Users of a micro servo need a lever that pulls two links at once, on opposite sides, as far as 23 mm from the axis and as near as 7 mm, in steps of no more than 2.5 mm. The link wire is 0.8 mm.

Take the top of the servo's output as Z 0, with Z up. The output, of PA6-GF30, is a 20-tooth spline, Ø3.9 with teeth 0.2 deep, running down to Z −3; its top 0.5 mm is tapered. The servo's case ends at Z −3.2. A 1.7×4 mm screw with a Ø3×1.3 head holds the lever down and must reach into the output.

Stall torque is 0.177 N·m either way, for seconds, and may all go into one arm. The lever is pushed on by hand, perhaps many times, in dry or damp air. 500,000 a year.

The lever sees a modest load but must grip a fine spline, so it is moulded in PA6 on a splined core pin. The socket is 2.3 mm deep and, as moulded, 0.01 mm tight a side, which holds without play while dry and still pushes on by hand. In damp air the lever grows by some 1.5% and the glass-filled output by some 0.5%: 0.04 mm across the spline, against 0.02 mm of grip. The socket is then about 0.01 mm loose a side, and the lever can rock about 0.2 degrees each way, or 0.1 mm at the last hole. That is small beside the 2 degrees of free play in the servo's gears; the teeth still carry the torque, and the screw keeps the lever on. Stall puts about 96 N round the spline, under 5 N on each of 20 teeth.

Each arm has ten 1 mm holes, 2.2 mm apart, from 6.2 to 26 mm. Stall at the last hole is 6.8 N. At the hub that bends the arm with about 157 N·mm, or some 18 MPa in a section 5.7 × 1.6 mm, against about 45 MPa yield. The bending falls toward the tip, so the arm tapers to 3.8 mm.

The hub is Ø5.8 and puts the arms above the case. The screw head sits in a 0.6 mm recess over a 0.6 mm web, which lets the thread reach deeper.

The model, in CadQuery:

```python
"""Double horn, drawn upside down: z = 0 is the arms' outer face and the hub points to +Z. On the servo that face is at Z 1.2, and the socket's floor (z = 1.2) rests on the output's top, Z 0."""

import math
import cadquery as cq

LEAD_IN = 0.1
SPLINE_D = 3.9
SPLINE_NOSE = 0.4
SPLINE_TEETH, SPLINE_DEPTH = 20, 0.2
HUB_D, HUB_H, ARM_T, ARM_EDGE = 5.8, 3.5, 1.6, 0.35
SOCKET_DEPTH, SOCKET_GRIP = 2.3, 0.01  # tight a side on the 20-tooth spline: it pushes on with about 15 N
HORN_HOLE_D, HORN_RECESS_D, HORN_RECESS_DEPTH = 1.9, 3.4, 0.6
LINK_D, LINK_PITCH, LINK_FIRST = 1.0, 2.2, 4.4  # link holes
DOUBLE_REACH = 26.0
TIP_R = 1.9
ARM_ROOT_R = 2.95
HUB_EDGE = 0.25


def level(z):
    return cq.Workplane("XY", origin=(0, 0, z))


def polar(r, degrees):
    return r * math.cos(math.radians(degrees)), r * math.sin(math.radians(degrees))


def spline_outline(z, play=0.0):
    step, tip, root = 360 / SPLINE_TEETH, SPLINE_D / 2 + play, SPLINE_D / 2 - SPLINE_DEPTH + play
    tooth = [(root, -0.4), (tip, -0.12), (tip, 0.12), (root, 0.4)]
    points = [polar(r, (k + part) * step) for k in range(SPLINE_TEETH) for r, part in tooth]
    return level(z).polyline(points).close()


def arms_outline(reach, root_r):
    """Two opposite tapered arms with round tips, along X."""
    lean = math.degrees(math.acos((root_r - TIP_R) / reach))
    (root_x, root_y), (tip_x, tip_y) = polar(root_r, lean), polar(TIP_R, lean)
    tip_x += reach
    return (
        level(0)
        .moveTo(root_x, root_y)
        .lineTo(tip_x, tip_y)
        .threePointArc((reach + TIP_R, 0), (tip_x, -tip_y))
        .lineTo(root_x, -root_y)
        .threePointArc((0, -root_r), (-root_x, -root_y))
        .lineTo(-tip_x, -tip_y)
        .threePointArc((-reach - TIP_R, 0), (-tip_x, tip_y))
        .lineTo(-root_x, root_y)
        .threePointArc((0, root_r), (root_x, root_y))
        .close()
    )


def link_holes(count, reach):
    steps = int((reach - LINK_FIRST) / LINK_PITCH) + 1
    return [polar(reach - k * LINK_PITCH, 360 / count * n) for n in range(count) for k in range(steps)]


links = link_holes(2, DOUBLE_REACH)

part = arms_outline(DOUBLE_REACH, ARM_ROOT_R).extrude(ARM_T).faces("<Z or >Z").edges().fillet(ARM_EDGE)
hub = level(ARM_T / 2).circle(HUB_D / 2).extrude(HUB_H - ARM_T / 2, taper=1)
part = part.union(hub).faces(">Z").edges().fillet(HUB_EDGE)

part = part.cut(spline_outline(HUB_H, -SOCKET_GRIP).extrude(-SOCKET_DEPTH))
lead_in_r = SPLINE_D / 2 + LEAD_IN
lead_in = cq.Solid.makeCone(
    lead_in_r, lead_in_r - SPLINE_NOSE, SPLINE_NOSE, pnt=cq.Vector(0, 0, HUB_H), dir=cq.Vector(0, 0, -1)
)
part = part.cut(cq.Workplane(obj=lead_in))

part = part.cut(level(0).circle(HORN_RECESS_D / 2).extrude(HORN_RECESS_DEPTH, taper=3))
part = part.cut(level(0).circle(HORN_HOLE_D / 2).extrude(HUB_H))
part = part.cut(level(0).pushPoints(links).circle(LINK_D / 2).extrude(ARM_T))

result = part
```
